Seal the lid of a drone's battery case against spray and dust, to IP54. The case's rim is a rounded rectangle, 308.6 x 508.6 mm outside with 30 mm corners, and its wall is 2.5 mm thick. That edge is all the lid closes on.

When the four latches are shut, the flat ledge inside the lid is 3.5 mm above the rim. The latches pull 300 N each at most and are worked by hand, so the seal should need much less than that. Both case and lid are formed plastic, and their heights vary by a few tenths.

The lid's skirt leaves 311 x 511 mm inside it. The inner 280 x 480 mm must stay free for the batteries. The lid comes off daily, and the seal should come away with it. 60 a year.

A thin rim pressing into something soft seals well and forgives uneven plastic, so I choose closed-cell EPDM foam, which doesn't soak up water.

It is 5 mm thick in a 3.5 mm gap. The 1.5 mm of squeeze is 30 %, so a few tenths of error in the case still leave it tight. Only the 2.5 mm rim presses in: about 1,580 mm of it, or 3,950 mm². At roughly 0.05 MPa for such foam that is 200 N, or 50 N a latch.

The ring is 8 mm wide, over three times the rim, which gives it area to be glued to the lid's ledge and keeps it in place on the lid. Its outside matches the rim's, inside the skirt, and its inner edge stays outside the batteries' space.

It is cut by laser from sheet in one piece, so there is no joint to leak at a corner.

The model, in CadQuery:

```python
"""Lid gasket."""

import math
import cadquery as cq

ARM_Z = 560
CLAMP_H = 60
PLATE_T = 3
ROOF_Z = ARM_Z + CLAMP_H / 2
DECK_Z = ROOF_Z + PLATE_T
RUNNER_T = 5
TUB_Z = DECK_Z + RUNNER_T + 0.1
TUB_TOP = 658
TUB_HALF = (148, 248)
TUB_DRAFT = 6
CASE_CORNER = 24


def slope(degrees):
    return math.tan(math.radians(degrees))


LID_GASKET_T = 5


def plan(half, corner, thickness, inset=0):
    """The plate inside an oblong with round corners, drawn in by inset."""
    x, y = half
    return (
        cq.Workplane("XY")
        .rect(2 * (x - inset), 2 * (y - inset))
        .extrude(thickness)
        .edges("|Z")
        .fillet(corner - inset)
    )


def lid_gasket(thickness):
    grow = (TUB_TOP - TUB_Z) * slope(TUB_DRAFT)
    outer, inner = (plan(TUB_HALF, CASE_CORNER, thickness, inset - grow) for inset in (0, 8))
    return outer.cut(inner)


result = lid_gasket(LID_GASKET_T)
```
